- The shank's half of an exoskeleton's knee, which bends from 0 to 120°; 400 a year, the same for both legs.
- Datum: the knee pin's axis. The pin is 10 mm and turns with this part, between bush flanges 12 mm apart.
- Thigh fork: its floor is 21 mm above the axis and ends 10 mm behind it. Its front wall, 21 to 26 mm in front, ends 3 mm above the axis and stops the straight knee.
- Shank tube: 14.1 mm bore, 12.5 mm in front, mouth 38 mm below. Two M3 screws enter from the front, 8 and 20 mm below the mouth.
- A 2 mm cord comes down 18 mm in front of the axis, at most 2.5° off the vertical, and must keep that lever through the whole bend. It pulls with 120 to 500 N. A ferrule, 3.8 mm across and 6 long, is swaged on each end before the cord is threaded through this part. The lower one sits in a hollow screw, M8 x 1 by 11, which sets the cord's tension from behind.
- Greatest load: 900 N down, 58 N m sideways.
- Rain and grit.

Everything here hangs on one blade, 11.9 mm thick, which leaves 0.1 mm of play between the flanges. It is milled from 7075 plate. The head is round at 19.5 mm and passes under the fork's floor.

A 2.4 mm slot guides the cord. Its floor is an arc of 17 mm radius, so the cord's middle runs at 18. The arc goes from 58° below the front to 125° above, past both ends of the wrap, and the lever stays true. The cord leaves on a tangent into the neck, where a blind M8 x 1 thread opens to the rear for the key.

A ledge in front meets the fork's wall when the knee is straight. The neck's rear face, 13.2 mm behind the axis, meets the fork's floor at 120°.

Below, the neck widens to 18 mm and ends in a spigot of 14.06 mm, 28 mm long: 58 N m gives it 210 MPa. A set screw from behind locks the pin.

The model, in OpenSCAD:

```openscad
// Knee tongue. The cord lies on the round floor of its slot, and leaves it on a tangent for the adjuster.

$fn = 96;
eps = 0.01;

RUN = 0.04;  // off the spigot, so that it slides into the tube
LEAD = 0.4;
KNEE_Y = -12.5;  // behind the load line, so that the load keeps a straight knee on its stop
KNEE_BEND = 120;
PIN_D = 10;
PIN_SCREW = [4, 5];
FORK_GAP = 14;
END_PLAY = 0.1;
BLADE_T = FORK_GAP - 2 - END_PLAY;
ROD_D = 14;
TUBE_BORE = 14.1;
KNEE_R = 20;
FORK_REAR = -10;
FORK_FRONT = 26;
FORK_FLOOR = 21;
FORK_STOP = 3;
TONGUE_SPIGOT = 28;
SPIGOT_R = 0.5;
TONGUE_SCREWS = [8, 20];
TONGUE_R = 19.5;
TONGUE_FOOT = 18;
TONGUE_FLARE = [-24, -36];
FLARE_R = 20;
NECK_REAR = FORK_REAR * cos(KNEE_BEND) - FORK_FLOOR * sin(KNEE_BEND);  // meets the fork at full bend
NECK_FRONT = 22;
NECK_END = -38;
NECK_R = 3;
TONGUE_NOSE = FORK_FRONT - 0.5;
THROAT_R = 5.2;  // the throat under the nose lets the arbor of the slot's cutter pass
CORD_D = 2;
SECTOR_R = 18;
CORD_SLOT = 2.4;
CORD_WRAP = [-58, 125];  // the slot's floor is a true arc between these angles, past both ends of the cord's wrap
CORD_CUTTER = 24;
CORD_ANGLE = 55;
ADJUSTER = [8, 1, 11];
ADJUSTER_THREAD = [-32, -2.5];
ADJUSTER_FLOOR = -1;  // its bore ends short of the sector
FERRULE_WAY = [4.2, 1.2];  // the ferrule's way on lies so far out that it misses the slot's floor

function polar(radius, angle) = radius * [cos(angle), sin(angle)];

function arc(centre, radius, from, to) =
    let (n = ceil(abs(to - from) / 2))
    [for (i = [0:n]) centre + polar(radius, from + (to - from) * i / n)];

// An outline and its mirror image about the second axis.
function both(half) = concat(half, [for (i = [len(half) - 1:-1:0]) [-half[i][0], half[i][1]]]);

// A round spigot on z = 0, with a fillet at its root and a lead-in at its tip.
module spigot(d, length, root) {
    foot = d / 2 + root + 0.1;
    rotate_extrude()
        polygon(concat(
            [[0, -1], [foot, -1], [foot, 0]],
            arc([d / 2 + root, root], root, 270, 180),
            [[d / 2, length - LEAD], [d / 2 - LEAD, length], [0, length]]
        ));
}

// A through bore about z, with a lead-in at each end.
module seat(d, length) {
    cylinder(d = d, h = length + 2 * eps, center = true);
    for (side = [0, 1])
        mirror([0, 0, side])
            translate([0, 0, length / 2 - LEAD])
                cylinder(r1 = d / 2, r2 = d / 2 + LEAD + eps, h = LEAD + eps);
}

throat = polar(TONGUE_NOSE + THROAT_R, -CORD_ANGLE);
ledge = throat[1] - THROAT_R;
slot_floor = SECTOR_R - CORD_D / 2;
ends = [for (angle = CORD_WRAP) polar(slot_floor + CORD_CUTTER / 2, angle)];

// The side view: y to the right, z up.
module face() {
    heel_y = NECK_REAR - NECK_R;
    heel = [heel_y, -sqrt(pow(TONGUE_R + NECK_R, 2) - pow(heel_y, 2))];
    heel_angle = atan2(-heel[1], -heel[0]);
    polygon(concat(
        arc([0, 0], TONGUE_NOSE, 0, -CORD_ANGLE),
        arc(throat, THROAT_R, 180 - CORD_ANGLE, 270),
        arc([NECK_FRONT - NECK_R, ledge - NECK_R], NECK_R, 90, 0),
        [[NECK_FRONT, NECK_END], [NECK_REAR, NECK_END]],
        arc(heel, NECK_R, 0, heel_angle),
        arc([0, 0], TONGUE_R, 180 + heel_angle, asin(FORK_STOP / TONGUE_R)),
        [[TONGUE_NOSE, FORK_STOP]]
    ));
}

// The front view: a flat blade that flares to the foot.
module flanks() {
    flare = atan2((TONGUE_FOOT - BLADE_T) / 2, TONGUE_FLARE[0] - TONGUE_FLARE[1]);
    polygon(both(concat(
        [[BLADE_T / 2, 2 * KNEE_R]],
        arc([BLADE_T / 2 + FLARE_R, TONGUE_FLARE[0] + FLARE_R * tan(flare / 2)], FLARE_R, 180, 180 + flare),
        [[TONGUE_FOOT / 2, TONGUE_FLARE[1]], [TONGUE_FOOT / 2, NECK_END - 1]]
    )));
}

module cord_slot() {
    difference() {
        union() {
            polygon([[0, 0], ends[0], [2 * KNEE_R, ends[0][1]], [2 * KNEE_R, 2 * KNEE_R], ends[1]]);
            translate(ends[1])
                circle(d = CORD_CUTTER);
            hull()
                for (y = [0, KNEE_R])
                    translate(ends[0] + [y, 0])
                        circle(d = CORD_CUTTER);
        }
        circle(slot_floor, $fn = 180);
    }
}

module adjuster() {
    // where the cord leaves the sector for its adjuster, which lies toward -z
    rotate([-CORD_ANGLE, 0, 0])
        translate([0, SECTOR_R, ADJUSTER_THREAD[0]]) {
            cylinder(d = ADJUSTER[0], h = ADJUSTER_THREAD[1] - ADJUSTER_THREAD[0]);
            cylinder(d = ADJUSTER[0] - ADJUSTER[1], h = ADJUSTER_FLOOR - ADJUSTER_THREAD[0]);
            translate([0, FERRULE_WAY[1], 0])
                cylinder(d = FERRULE_WAY[0], h = 3 * KNEE_R);
        }
}

module tongue() {
    difference() {
        union() {
            intersection() {
                rotate([90, 0, 90])
                    linear_extrude(2 * TONGUE_FOOT, center = true)
                        face();
                rotate([90, 0, 0])
                    linear_extrude(4 * KNEE_R, center = true)
                        flanks();
            }
            translate([0, -KNEE_Y, NECK_END])
                rotate([180, 0, 0])
                    spigot(TUBE_BORE - RUN, TONGUE_SPIGOT, SPIGOT_R);
        }
        rotate([90, 0, 90])
            linear_extrude(CORD_SLOT, center = true)
                cord_slot();
        rotate([0, 90, 0])
            seat(PIN_D, BLADE_T);
        rotate([90, 0, 0])
            cylinder(d = PIN_SCREW[0], h = KNEE_R);
        adjuster();
        for (z = TONGUE_SCREWS)
            translate([0, -KNEE_Y + ROD_D, NECK_END - z])
                rotate([90, 0, 0])
                    cylinder(d = 3, h = 2 * ROD_D);
    }
}

tongue();
```
